The shin sleeve of a prosthetic foot slides 10 mm and twists 15° each way on an aluminium tube at every step. Two bearing rings, one near each end of the sleeve, must keep metal off metal.

- Tube: 35 mm in diameter, hard anodised.
- Sleeve bore: 36 mm, with a recess for each ring, 38 mm in diameter and 13.8 mm long.
- Load on each ring: 4.0 kN sideways when the wearer stands on the toes. The sleeve must still slide then, which needs a friction under 0.15.
- Grease is allowed; −15 to 50 °C, some damp.
- The ring goes in through the 36 mm bore and must be replaceable without a press.
- 3,000 rings a year.

Spread over 35 × 13.5 mm, 4.0 kN is 8.5 MPa, and about 11 MPa at the crown of the contact. Acetal bears that, and greased it slides well under the friction limit. It also takes up little water, so it keeps its size in the damp.

The ring fills its recess: 38 mm outside and 13.5 mm long, with 0.3 mm of end play. The bore is 35.1 mm, for 0.1 mm of running play on the tube. It stands 0.45 mm proud of the sleeve's bore, so that bore doesn't touch the tube.

A closed ring couldn't pass the 36 mm bore. A 2 mm slit lets it be curled up by hand and spring out into the recess, and it comes out the same way. The recess holds it, not a press fit, so heat and cold can't work it loose. Edges are chamfered 0.3 mm. At 3,000 a year, turning from tube needs no mould.

CAD program (build123d, mm):

```python
"""Liner. A slit wear ring: it is curled up to go in, and springs out into its recess, where heat and cold can't loosen it."""

from build123d import *

LINER_D = 38
LINER_BORE = 35.1
LINER_L = 13.5
LINER_SLIT = 2
LINER_CHAMFER = 0.3
BOTTOM = (Align.CENTER, Align.CENTER, Align.MIN)

with BuildPart() as liner:
    Cylinder(LINER_D / 2, LINER_L, align=BOTTOM)
    Cylinder(LINER_BORE / 2, LINER_L, align=BOTTOM, mode=Mode.SUBTRACT)
    chamfer(liner.edges().filter_by(GeomType.CIRCLE), LINER_CHAMFER)
    with Locations((0, LINER_D / 2, 0)):
        Box(LINER_SLIT, LINER_D / 2, LINER_L, align=BOTTOM, mode=Mode.SUBTRACT)

result = liner.part
```
